A turntable finds its zero with an optical sensor that looks up at a bright flag under a turning disc. This part holds the sensor on the lid. Positions are x,y in mm from the spindle's axis; heights are above the lid.

- Sensor at (0,90): M16 × 1 body with a 19.6 mm bezel on top and a panel nut, 22 mm over its corners, below. It sees 15 mm.
- The flag passes at height 13.3.
- The lid has a 24 mm opening at (0,90), an M5 nut at (25,60) and a 4.5 mm hole at (-25,60).
- Screw heads 14 mm across stand on the lid on radius 45, every 60° from the x axis.
- The sensor must not turn or shift when its cable is pulled.
- Studio dust must not fall through the opening. 100 a year.

The flag is 13.3 mm up and the sensor reaches 15, so the sensor can sit almost at lid level and a flat plate is enough. I laser-cut it from 2 mm DC01 and powder coat it. The sensor's face then lies 11.3 mm under the flag.

The sensor's hole is 16.4 mm. The panel nut clamps the plate from below, inside the lid's 24 mm opening, and the plate covers that opening all round.

Two fixings 50 mm apart stop it turning: a 5.5 mm hole for an M5 screw into the lid's nut, and a 4 mm hole for a pressed-in M4 stud that goes down through the lid.

The near edge lies at y = 50. The closest screw heads reach y = 46, so it clears them by 4 mm. Beyond the fixings the plate narrows to 40 mm round the sensor. Corners are R4.

CAD program (build123d, mm):

```python
"""Index plate. Lies on the lid and holds the index sensor under the rim of the disc."""

from build123d import *

WALL = 2
INDEX_R, INDEX_THREAD, INDEX_SCREW = 90, 16, (25, 60)
INDEX_STUD = (-INDEX_SCREW[0], INDEX_SCREW[1])
INDEX_OUTLINE = [(-36, 50), (34, 50), (34, 66), (20, 76), (20, 106), (-20, 106), (-20, 76), (-36, 70)]
CLEAR = {3: 3.4, 4: 4.5, 5: 5.5, 6: 6.6, 8: 9}
CUT = Mode.SUBTRACT

with BuildPart() as plate:
    with BuildSketch() as plan:
        Polygon(*INDEX_OUTLINE, align=None)
        fillet(plan.vertices(), 4)
        for place, d in (((0, INDEX_R), INDEX_THREAD + 0.4), (INDEX_SCREW, CLEAR[5]), (INDEX_STUD, 4)):
            with Locations(place):
                Circle(d / 2, mode=CUT)
    extrude(amount=WALL)

result = plate.part
```
